This cap ends an electric cylinder and joins it to a universal joint. Heights run from the joint's face.

- Joint: pilot 56.9 × 2 mm, eight M6 bolts on Ø84, entering 9 mm.
- Motor housing above: Ø77, bore 66, starting within 40 mm. Eight M4 rods on Ø82, midway between the bolts, clamp it, with their heads on the joint's side. A 2 × 6 mm spring pin, 36.2 mm from the axis and sunk 3 mm in the cap, sets its angle. It takes its protective earth through the cap's end face.
- On the axis, going up: an encoder, Ø38 × 17.5 with its gap, kept from turning by a tether on two M3 screws, 8 mm apart and 23.5 mm below the axis; a floating 12 × 28 × 8 bearing; a Ø62 brake with three M3 screws on Ø53.
- Two connectors, 25 mm square, M3 screws on 19.8 mm, 45° apart on the leg's underside.

Plugs and two M4 earth terminals need room beside the encoder, and the motor's and switches' leads must pass the brake. Push and pull reach 8.1 kN. Indoors; 360 a year.

Nearly everything here is round and must share one axis, so the cap is turned from 6061-T6, then milled and anodised. It is 95 mm across and 34 mm long, without its spigot.

A room 22 mm deep holds encoder, plugs and earth terminals. It widens to 68 mm behind the 57 mm mouth for the pilot, and still leaves 5 mm to the M6 holes. Next comes a 10 mm web with the bearing's seat. Beyond it lie the brake's 62 mm pilot and a 3 mm spigot for the housing. Spigot, pilot and bearing seat are cut in one chucking, so the shaft runs true.

The rods' heads are sunk 4.5 mm, so that the joint seats flat. At full pull each rod carries 1 kN. Two slots through the web pass the leads. The connectors sit on milled flats, 46 mm from the axis. Anodising insulates, so the earth terminals get spot faces cut bare afterwards. The end face round the spigot must be bare too, since the motor housing is earthed through it.

The part in build123d (millimetres):

```python
"""Rear cap."""

import math
from build123d import *

def sin(degrees):
    return math.sin(math.radians(degrees))


def cos(degrees):
    return math.cos(math.radians(degrees))


def polar(radius, angle):
    return radius * cos(angle), radius * sin(angle)


FIT = 0.04  # clearance of pilots and running fits, off the shaft
LEAD = 0.5  # lead-in chamfer
PITCH = {3: 0.5, 4: 0.7, 5: 0.8, 6: 1, 8: 1.25}
CORE = {3: 2.5, 4: 3.3, 5: 4.2, 6: 5, 8: 6.8}
CLEAR = {2: 2.4, 3: 3.4, 4: 4.5, 5: 5.5, 6: 6.6, 8: 9, 10: 10.5}
CHIP_ROOM = 1.6  # drilled hole under a blind thread, in pitches
BOLT_CIRCLE, BOLTS, BOLT_START = 84, 8, 22.5  # bolt circle and pilot of the ISO 7646 flange 100
PILOT_D = 57
BOLT = 6
BOLT_THREAD = 10.5
CAP_D = 95
CAP_L = 34
CAP_SPIGOT = 3
TIE_CIRCLE = 82
TIES = 8
TIE = 4
TIE_SEAT = 4.5
TIE_HEAD_BORE = 7.5
HOUSING_REAR_BORE = 66
MOUTH_H, CAVITY_D, CAVITY_DEPTH, CAP_WEB = 4, 68, 22, 10  # the terminal room behind the yoke's pilot
ENCODER_D = 38
TETHER_ANGLE = 270
TETHER_R = 23.5
TETHER_PITCH = 8
BRAKE_D = 62
BRAKE_CIRCLE = 53
BRAKE_ANGLES = (115, 235, 355)
TAIL_BEARING = (12, 28, 8)  # 6001; its outer ring floats in the rear cap
EARTH_ANGLES = (220, 67.5)
EARTH_R = 24
EARTH = 4
EARTH_SPOT = (8.5, 0.3)
SMALL_THREAD = 7
POWER_ANGLE, SIGNAL_ANGLE = 292.5, 247.5
SOCKET_H, SOCKET_FLAT, SOCKET_FLANGE, SOCKET_HOLES, PORT_D = 21, 46, 25, 19.8, 13  # flange of M17 and M23 receptacles
FLAT_START, PORT_DEPTH = SOCKET_H - SOCKET_FLANGE / 2 - 0.2, 16  # the flats start 8.3 above the joint's face, and leave 1 outside the M6 holes
SOCKET_RISE = 24
MOTOR_LEAD_ANGLE, SWITCH_ANGLE = 22.5, 90  # the switches and their lead keep to the leg's upper side, where no grease runs
DUCT_R, DUCT_W, DUCTS = 29.5, 6.35, ((MOTOR_LEAD_ANGLE, 16), (SWITCH_ANGLE, 10))  # angle and length of each in the rear cap
CLOCK_ANGLE, CLOCK_PIN_SUNK = 157.5, 3  # angle and depth of the pin that lines the ducts up with the motor housing
HOUSING_PIN = (2, 6)
HOUSING_PIN_R = 36.2


def at_corner(angle, out, across, z=0):
    return Vector(out, across, z).rotate(Axis.Z, angle)


def radial(angle, radius, z):
    """A place on a round piece: z points outward, y along the piece's axis."""
    return Location(Plane((*polar(radius, angle), z), (*polar(1, angle + 90), 0), (*polar(1, angle), 0)))


def circle_of(diameter, count, start=0):
    return [polar(diameter / 2, start + k * 360 / count) for k in range(count)]


FLIP = Rot(180, 0, 0)
BOLT_HOLES = circle_of(BOLT_CIRCLE, BOLTS, BOLT_START)
TIE_HOLES = circle_of(TIE_CIRCLE, TIES)
BRAKE_HOLES = [polar(BRAKE_CIRCLE / 2, angle) for angle in BRAKE_ANGLES]
TETHER_HOLES = [tuple(at_corner(TETHER_ANGLE, TETHER_R, s * TETHER_PITCH / 2))[:2] for s in (1, -1)]
EARTH_HOLES = [polar(EARTH_R, angle) for angle in EARTH_ANGLES]
HOUSING_HOLE = polar(HOUSING_PIN_R, CLOCK_ANGLE)
SOCKET_SCREWS = circle_of(SOCKET_HOLES * math.sqrt(2), 4, 45)
SOCKET_SEATS = [radial(angle, SOCKET_FLAT, SOCKET_H) for angle in (POWER_ANGLE, SIGNAL_ANGLE)]


def contour(corners):
    """Corners (diameter, z) or (diameter, z, chamfer) of a turned section, as points with the chamfers cut."""
    points = []
    for before, here, after in zip(corners[-1:] + corners, corners, corners[1:] + corners[:1]):
        for other in (before, after) if len(here) == 3 else (here,):
            step = here[2] / math.hypot((other[0] - here[0]) / 2, other[1] - here[1]) if other is not here else 0
            points.append((here[0] + (other[0] - here[0]) * step, here[1] + (other[1] - here[1]) * step))
    return points


def section(corners):
    """The half section of a turned piece, ready to revolve about z."""
    with BuildSketch(Plane.XZ) as sketch:
        Polygon(*[(d / 2, z) for d, z in contour(corners)], align=None)
    return sketch.sketch


def annulus(outside, bore, length, edge=0, z=0):
    chamfered = (edge,) if edge else ()
    return [(outside, z, *chamfered), (outside, z + length, *chamfered), (bore, z + length, *chamfered), (bore, z, *chamfered)]


class Bore(BasePartObject):
    """A hole that goes down from its place, in steps of (diameter, depth)."""

    def __init__(self, *steps):
        solids = [Solid.make_cylinder(d / 2, depth, Plane(origin=(0, 0, -depth))) for d, depth in steps]
        super().__init__(solids[0].fuse(*solids[1:]) if solids[1:] else solids[0], mode=Mode.SUBTRACT)


def drill_depth(size, thread):
    return thread + CHIP_ROOM * PITCH[size]


def tapped(size, thread):
    """The steps of a blind tapped hole."""
    return (size, thread), (CORE[size], drill_depth(size, thread))


CAP_TOP, BRAKE_SEAT, SPIGOT_R = CAP_L + CAP_SPIGOT, CAVITY_DEPTH + CAP_WEB, (HOUSING_REAR_BORE + BRAKE_D) / 4
CAP_OUTSIDE = [(CAP_D, 0, LEAD), (CAP_D, CAP_L, LEAD), (HOUSING_REAR_BORE - FIT, CAP_L), (HOUSING_REAR_BORE - FIT, CAP_TOP, LEAD)]
CAP_FRONT = [(BRAKE_D, CAP_TOP, LEAD), (BRAKE_D, BRAKE_SEAT), (TAIL_BEARING[1], BRAKE_SEAT)]
CAP_REAR = [(TAIL_BEARING[1], CAVITY_DEPTH, LEAD), (PILOT_D, CAVITY_DEPTH), (PILOT_D, 0, LEAD)]

with BuildPart() as cap:
    revolve(section(CAP_OUTSIDE + CAP_FRONT + CAP_REAR))
    revolve(section(annulus(CAVITY_D, ENCODER_D, CAVITY_DEPTH - MOUTH_H, z=MOUTH_H)), mode=Mode.SUBTRACT)
    with Locations(*[Pos(*point) * FLIP for point in BOLT_HOLES]):
        Bore(*tapped(BOLT, BOLT_THREAD))
    with Locations(*[Pos(*point) * FLIP for point in TIE_HOLES]):
        Bore((TIE_HEAD_BORE, TIE_SEAT), (CLEAR[TIE], CAP_L))
    with Locations(*[(*point, BRAKE_SEAT) for point in BRAKE_HOLES + TETHER_HOLES]):
        Bore((3, CAP_WEB))
    with Locations(*[Pos(*point, CAVITY_DEPTH) * FLIP for point in EARTH_HOLES]):
        Bore(EARTH_SPOT, (EARTH, CAP_WEB))
    with Locations((*HOUSING_HOLE, CAP_L)):
        Bore((HOUSING_PIN[0], CLOCK_PIN_SUNK))
    for radius, floor in ((DUCT_R, CAVITY_DEPTH), (SPIGOT_R, CAP_L)):  # each duct, and a gap in the spigot beside it
        with BuildSketch(Plane.XY.offset(floor)):
            for angle, length in DUCTS:
                with Locations(Rot(0, 0, angle) * Pos(radius, 0)):
                    SlotOverall(length, DUCT_W, rotation=90)
        extrude(amount=CAP_L, mode=Mode.SUBTRACT)
    with Locations(*SOCKET_SEATS):
        with Locations((0, FLAT_START - SOCKET_H)):
            Box(CAP_L, CAP_L, SOCKET_RISE, align=(Align.CENTER, Align.MIN, Align.MIN), mode=Mode.SUBTRACT)
        Bore((PORT_D, PORT_DEPTH))
        with Locations(*SOCKET_SCREWS):
            Bore(*tapped(3, SMALL_THREAD))

result = cap.part
```
